A small cylinder lifts the lower bar of a geophone array by this lug, one a year. The bar must only rest on the cylinder: if the ground pushes it up, it has to rise freely.

Datum: the slide's centre line on the front face of the 6.35 mm plate that carries the bar, at the level of the rod's end. The cylinder's 6 mm rod hangs 43 mm to one side and 8 mm in front of the plate, with a 12 mm washer on its end. Two M4 × 16 screws come through the plate 28 mm to that side, 5 and 14 mm up.

A fixed column stands 16 mm in front of the plate, and a fixed foot reaches 18 mm to the side. The plate's edge is at 51 mm. The cylinder's body comes within 52 mm above the datum at full lift. Peak lift is 60 N.

Because the bar must be free to rise, the lug only sits on the rod's washer. A 7 mm hole lets the 6 mm rod pass, and the 12 mm washer beneath carries the weight.

The load is small: 60 N, 8 mm in front of the plate and 15 mm beside the two M4 screws, is about 1 N·m. Room decides the size. I use 6061 flat bar, 14.3 mm deep, which clears the column by 1.7 mm and leaves 2.8 mm of metal in front of the hole. It runs from 23 mm to the plate's edge at 51 mm, 5 mm clear of the foot, and is 19 mm high to take both screws.

Their threads run right through from the back, beside the rod's hole and not into it. The lug is sawn, drilled and tapped, and no face needs milling.

CAD program (CadQuery, mm):

```python
"""Stow lug."""

import cadquery as cq

MICRO_ROD_D = 6
COLUMN_W = 102
GUIDE_RAIL_H = 16
STOW_Y = 43
STOW_LUG = (14.287, 28, 19.05)
STOW_LUG_SCREW_Y = 28
STOW_LUG_ROWS = (5, 14)

STOW_AXIS = GUIDE_RAIL_H / 2
STOW_LUG_SCREWS = [(STOW_LUG_SCREW_Y, z) for z in STOW_LUG_ROWS]
STOW_LUG_Y = COLUMN_W / 2 - STOW_LUG[1] / 2

deep, width, height = STOW_LUG
result = (
    cq.Workplane("XY", origin=(-deep, STOW_LUG_Y, 0))
    .box(deep, width, height, centered=(False, True, False))
    .copyWorkplane(cq.Workplane("XY", origin=(0, 0, height)))
    .pushPoints([(-STOW_AXIS, STOW_Y)])
    .hole(MICRO_ROD_D + 1)
    .copyWorkplane(cq.Workplane("YZ"))
    .pushPoints(STOW_LUG_SCREWS)
    .hole(4)
)
```
